- This bracket anchors the spring that balances a prosthetic forearm. Need: 20 a year.
- Origin in the elbow hinge; x away from the wrist, y outward, z to the front.
- Spring line: from (-26.5, 29.5, -23.5) toward the wrist, 10 degrees inward and 1 degree to the front. Stations are measured along it.
- At station 50 a guide tube sits with a 14 mm flange and a 7.8 mm spigot, 4.5 mm long. It pushes toward the elbow with up to 280 N. A 40 mm handwheel starts at station 53.
- A 4.5 mm pull rod runs through; its 7.4 mm head comes from the elbow side and must stop at station 44 if the cord is off. A 2 mm pin, put in from the front, must be able to park the rod there.
- The forearm shell offers a floor at z = -38, M3 screws from below at (-66, 10) and (-54, 10), and a shoulder at x = -48, beyond y = 22 and below z = -26.
- A 2 mm release cord is parked here, within a finger's reach from the front.

The seat is tilted two ways, the floor is flat, and a cord cleat stands on top. Milled, that is several set-ups; sintered in nylon, it is one piece, and the stress allows it. The 280 N leave through the end face at x = -48, where about 30 mm² meet the shell's shoulder: 9 MPa. The two screws, in heat-set inserts, hold the block down.

An 8 mm socket takes the guide's spigot. Behind it I leave 1.5 mm of wall with a 5.2 mm hole: the rod passes, its head doesn't, so the spring stays captive without its cord. The head's channel is 10 mm wide and open toward the outside, because less than 1 mm of wall would be left there. In the forearm the shell shuts that side; the cord is hooked on the parked rod's head from the front, between the end face at x = -48 and the elbow.

A 3.6 mm hole slants in from the front, just before that wall, for the parking pin. The cleat's slot is 2.2 mm wide, so the 2 mm cord drops in and its knot or bead can't follow.

The model, in FreeCAD:

```python
"""Balance carrier."""

import FreeCAD as App
import Part
from FreeCAD import Vector


def place(x=0, y=0, z=0, axis=Vector(0, 0, 1), degrees=0):
    return App.Placement(Vector(x, y, z), App.Rotation(axis, degrees))


PULLEY = (-26.5, -16)
PULLEY_R = 7.5
CORD_Y = 29.5
BALANCE = place(PULLEY[0], CORD_Y, PULLEY[1] - PULLEY_R, degrees=10) * place(axis=Vector(0, 1, 0), degrees=-89)  # in the forearm's frame; Z along the spring
GUIDE_Z = 50
GUIDE_SPIGOT = 8
GUIDE_SEAT, STOP_WALL = 4.5, 1.5  # the depth of the spigot, and the carrier's wall behind it
WHEEL_D = 40
ROD_D = 4.5
STOP_Z = GUIDE_Z - GUIDE_SEAT - STOP_WALL
CARRIER_X, CARRIER_Y, CARRIER_FLOOR, CARRIER_SCREWS = (-79.5, -48), (4, 27.5), -38, [(-66, 10), (-54, 10)]
CLEAT, CLEAT_Y = [(-72.5, -12), (-72.5, 3), (-69.5, 3), (-69.5, -2), (-67.3, -2), (-67.3, 2.5), (-64.3, 2.5), (-61.5, -7.5), (-54, -12)], 20  # parks the release cord


def rod(d, z0, z1, at=App.Placement()):
    """A cylinder along the Z of a place."""
    return Part.makeCylinder(d / 2, z1 - z0, Vector(0, 0, z0)).transformed(at.toMatrix())


def prism(points, way):
    """A closed polygon, extruded."""
    return Part.Face(Part.makePolygon(points + points[:1])).extrude(way)


def slot(r, length, height):
    """A slot from the origin along Y, extruded along Z."""
    a, b = Vector(r, 0, 0), Vector(r, length, 0)
    c, d = Vector(-r, length, 0), Vector(-r, 0, 0)
    outline = Part.Wire([
        Part.LineSegment(a, b).toShape(),
        Part.Arc(b, Vector(0, length + r, 0), c).toShape(),
        Part.LineSegment(c, d).toShape(),
        Part.Arc(d, Vector(0, -r, 0), a).toShape(),
    ])
    return Part.Face(outline).extrude(Vector(0, 0, height))


profile = [(CARRIER_Y[0], CARRIER_FLOOR), (CARRIER_Y[1] - 7, CARRIER_FLOOR), (CARRIER_Y[1], CARRIER_FLOOR + 7), (CARRIER_Y[1], -12), (CLEAT_Y - 5, -12), (CARRIER_Y[0], -27)]
carrier = prism([Vector(CARRIER_X[0], y, z) for y, z in profile], Vector(CARRIER_X[1] - CARRIER_X[0], 0, 0))

cleat = prism([Vector(x, CLEAT_Y - 2, z) for x, z in CLEAT], Vector(0, 4, 0))
corners = [e for e in cleat.Edges if abs(e.CenterOfMass.y - CLEAT_Y) < 0.1 and e.CenterOfMass.z > -10]
cleat = cleat.makeFillet(1, corners)
carrier = carrier.fuse(cleat).removeSplitter()

cutters = [
    rod(2 * WHEEL_D, GUIDE_Z + 2, GUIDE_Z + 20, BALANCE),
    rod(15, GUIDE_Z, GUIDE_Z + 3, BALANCE),
    rod(GUIDE_SPIGOT, GUIDE_Z - GUIDE_SEAT, GUIDE_Z, BALANCE),
    rod(ROD_D + 0.7, 0, GUIDE_Z, BALANCE),
    slot(5, 10, STOP_Z).transformed(BALANCE.toMatrix()),  # the way of the pull rod's head
    rod(3.6, 0, 30, BALANCE * place(z=STOP_Z - 2, degrees=-45) * place(axis=Vector(0, 1, 0), degrees=90)),  # the parking pin's way in from the front
]
for x, y in CARRIER_SCREWS:
    cutters.append(rod(4, CARRIER_FLOOR, CARRIER_FLOOR + 8, place(x, y)))
for cutter in cutters:
    carrier = carrier.cut(cutter)

result = carrier.removeSplitter()
Part.show(result)
```
